- Gives a small indoor robot car its grip on floors, tabletops and 1 in 10 ramps.
- Datum: wheel axis and mid-plane of the rim.
- Rolling radius: 33 mm, which sets the car's height.
- Rim: rigid, 26 mm wide. On each side a seat of 25.0 mm radius runs from 9.2 to 11.7 mm off the mid-plane, between an inner rib of 26.8 mm radius and an outer lip of 26.5 mm radius.
- Screw heads on the car stand 14.8 mm inboard of the mid-plane.
- Load per wheel: about 2 N down, and up to 2.4 N of traction when the motor stalls.
- It must go on by hand, stay on without glue, and be replaceable.
- Yearly need: 20,000.

Grip and a hand fit both call for soft, stretchy material, so the tyre is natural rubber, cured in a shut mould.

Each bead has a radius of 24.2 mm and sits on the 25.0 mm seat. The stretch of 0.8 / 24.2 = 3.3 % holds it, and the rim's rib and lip keep it from walking sideways. The sidewalls surround the lips' edges, leave their outer faces bare, and bulge to a width of 26.4 mm, which leaves 1.6 mm to the screw heads.

Between the beads the tyre is a hollow arch with a 2.3 mm wall, so the tread can give a little under a light car. The crown falls from 33 mm at the middle to 32.2 mm near the shoulders, so the tyre rolls near its mid-plane and turns easily.

The tread repeats 30 times round the tyre. Five grooves, 0.8 to 0.9 mm deep, run round it, with short cross cuts and shoulder sipes between. About 1.5 mm of rubber remains under the grooves.

The part in build123d (millimetres):

```python
"""Tyre."""

from math import cos, radians, sin
from build123d import *

TYRE_R, TYRE_HALF, TYRE_WALL = 33.0, 13.2, 2.3
SHOULDER_R, SHOULDER_Z = 32.2, 10.0
TREAD_PITCHES, TREAD_DEPTH, SIPES, SIPE_W = 30, 0.7, 3, 0.9
TYRE_STRETCH = 0.8  # on the bead's radius
RIM_HALF = 13.0
LIP_R = 26.5
LIP_W = 1.3
SEAT_R, SEAT_W, BEAD_RIB_R = 25.0, 2.5, 26.8  # bead seats


def tyre_section():
    seat_z = RIM_HALF - LIP_W
    bead_r, bead_z = SEAT_R - TYRE_STRETCH, seat_z - SEAT_W
    inner_shoulder = (SHOULDER_R - TYRE_WALL, SHOULDER_Z - 0.9)
    with BuildSketch() as section:
        with BuildLine():
            Polyline((BEAD_RIB_R + 0.3, bead_z), (bead_r, bead_z), (bead_r, seat_z), (LIP_R, seat_z), (LIP_R, RIM_HALF - 0.3))
            ThreePointArc((LIP_R, RIM_HALF - 0.3), (LIP_R + 1.8, TYRE_HALF), (SHOULDER_R - 2.7, RIM_HALF - 0.1))
            ThreePointArc((SHOULDER_R - 2.7, RIM_HALF - 0.1), (SHOULDER_R - 0.95, SHOULDER_Z + 1.8), (SHOULDER_R, SHOULDER_Z))
            ThreePointArc((BEAD_RIB_R + 0.3, bead_z), (BEAD_RIB_R + 2, SHOULDER_Z + 0.4), inner_shoulder)
            mirror(about=Plane.XZ)
            ThreePointArc((SHOULDER_R, SHOULDER_Z), (TYRE_R, 0), (SHOULDER_R, -SHOULDER_Z))
            ThreePointArc(inner_shoulder, (TYRE_R - TYRE_WALL, 0), (inner_shoulder[0], -inner_shoulder[1]))
        make_face()
    return section.sketch


def tread_pitch():
    """The cuts of one pitch: notches in the centre ribs, hooks round the shoulder blocks, and sipes."""
    crown = Plane((TYRE_R - TREAD_DEPTH, 0, 0), x_dir=(0, 1, 0), z_dir=(1, 0, 0))
    blocks = Plane((TYRE_R - TREAD_DEPTH, 0, 3.5), x_dir=(0, 1, 0), z_dir=(cos(radians(7)), 0, sin(radians(7))))
    shoulder = Plane((SHOULDER_R - 1.25, 0, SHOULDER_Z + 1.35), x_dir=(0, 1, 0), z_dir=(cos(radians(42)), 0, sin(radians(42))))
    with BuildPart() as sipe:
        with BuildSketch(shoulder):
            Polygon((0, -2.2), (SIPE_W, -2.2), (-0.3, 2.2), (-0.3 - SIPE_W, 2.2), align=None)
        extrude(amount=2)
    with BuildPart() as cuts:
        with BuildSketch(crown):
            Polygon((-0.5, 1.2), (0.5, 1.2), (0.9, 3.4), (-0.3, 3.4), align=None)
        extrude(amount=2)
        with BuildSketch(blocks):
            Polygon((-0.2, 0.1), (1.0, 0.1), (2.4, 5.8), (1.0, 5.8), align=None)
            Polygon((-2.9, 2.4), (-1.7, 2.4), (-1.1, 5.8), (-2.4, 5.8), align=None)
        extrude(amount=2)
        with PolarLocations(0, SIPES, angular_range=360 / TREAD_PITCHES):
            add(sipe.part)
        mirror(about=Plane.XY)
    return cuts.part


cuts = tread_pitch()
with BuildPart() as tyre:
    revolve(Plane.XZ * tyre_section(), Axis.Z)
    with BuildSketch(Plane.XZ):
        for z, floor, width in ((0, TYRE_R - 0.8, 0.8), (3.5, TYRE_R - 0.9, 0.9), (9.3, SHOULDER_R - 0.8, 0.8)):
            with Locations({(floor, z), (floor, -z)}):
                Rectangle(2, width, align=(Align.MIN, Align.CENTER))
    revolve(axis=Axis.Z, mode=Mode.SUBTRACT)
    with PolarLocations(0, TREAD_PITCHES):
        add(cuts, mode=Mode.SUBTRACT)

result = tyre.part
```
